- Pulls a valve's bonnet down on its body with 8 kN, to seal thin metal diaphragms; tightened to 22 N m.
- Datum: top of the bonnet's flange, heights upward.
- Bonnet: flange 23.7 mm across and 5.4 thick, with a 19.95 mm barrel above it.
- Body: stainless, M25 x 1 from -13.2 to -5.7; a 25 mm band lies below -15.2. Two dogs inside 23.6 mm reach up to -3.2.
- A sleeve with a 22 mm foot and a 20 mm bore stands on the nut, at 3.5.
- Neighbouring valves leave a 29.2 mm square.
- A helium tester must be able to reach the diaphragm joint, which leaks, if at all, over the body's top rim.
- 6,000 a year.

8 kN has to pass round the flange inside a 29.2 mm square, so the nut is a thin cap, 28.6 mm across and 18 high.

- **Thread:** 8 mm of M25 x 1, of which 6.7 mm engage. Over the full thread cylinder that is 8,000/(π x 24.5 x 6.7) = 16 MPa, and about twice that on the metal actually in shear.
- **Shoulder:** 3.5 mm thick, above a 24 mm bore that clears the flange.
- **Spanner:** six flats, 27 mm across, on the upper 7 mm. The wall beside the flange is still 1.5 mm there.
- **Vent:** a 2 mm hole opens into the 25.3 mm relief above the thread, level with the body's rim. Helium gets in and leaking gas gets out.

It is turned from 316, then milled and drilled. Stainless on stainless would gall at this load, so thread and shoulder are silvered.

CAD program (OpenSCAD, mm):

```openscad
// Bonnet nut. z = 0 is its lower end; the top of the bonnet's flange, the brief's datum, is at z = NUT_SHOULDER.

$fn = 96;

OUTER_D = 28.6;  // nut, sleeve and handle
EDGE = 0.3;
BODY_THREAD = 25;
NUT_H = 18;
NUT_FLATS = 6;
NUT_AF = 27;
NUT_FLATS_Z = 11;
NUT_CHAMFER = 0.5;
VENT_D = 2;
VENT_Z = 9.4;
VENT_ANGLE = 210;
NUT_THREAD_H = 8;
NUT_RELIEF_D = 25.3;
NUT_BORE = 24;
NUT_SHOULDER = 14.5;
BONNET_D = 20;

eps = 0.1;

// Round piece, from (diameter, z) corners of its half section.
module turned(points) {
    rotate_extrude()
        polygon([for (p = points) [p[0] / 2, p[1]]]);
}

// Prism across the flats, its top edge chamfered at 45 degrees.
module spanner_prism() {
    corner = 1 / cos(180 / NUT_FLATS);  // corner radius per unit of flat radius
    rise = EDGE + 2 * eps;              // the chamfer runs on past the top face
    rotate([0, 0, 180 / NUT_FLATS]) {
        translate([0, 0, NUT_FLATS_Z - 1])
            cylinder(r = NUT_AF / 2 * corner, h = NUT_H - EDGE - NUT_FLATS_Z + 1, $fn = NUT_FLATS);
        translate([0, 0, NUT_H - EDGE])
            cylinder(r1 = NUT_AF / 2 * corner, r2 = (NUT_AF / 2 - rise) * corner,
                     h = rise, $fn = NUT_FLATS);
    }
}

difference() {
    turned([
        [BODY_THREAD, 0], [OUTER_D - 2 * NUT_CHAMFER, 0], [OUTER_D, NUT_CHAMFER],
        [OUTER_D, NUT_H - EDGE], [OUTER_D - 2 * EDGE, NUT_H],
        [BONNET_D, NUT_H], [BONNET_D, NUT_SHOULDER + EDGE],
        [BONNET_D + 2 * EDGE, NUT_SHOULDER], [NUT_BORE, NUT_SHOULDER], [NUT_BORE, NUT_FLATS_Z],
        [NUT_RELIEF_D, NUT_FLATS_Z], [NUT_RELIEF_D, NUT_THREAD_H], [BODY_THREAD, NUT_THREAD_H]
    ]);

    // Spanner flats
    difference() {
        translate([0, 0, NUT_FLATS_Z])
            cylinder(r = OUTER_D, h = NUT_H - NUT_FLATS_Z + eps);
        spanner_prism();
    }

    // Leak-test vent
    translate([0, 0, VENT_Z])
        rotate([0, 90, VENT_ANGLE])
            cylinder(d = VENT_D, h = OUTER_D);
}
```
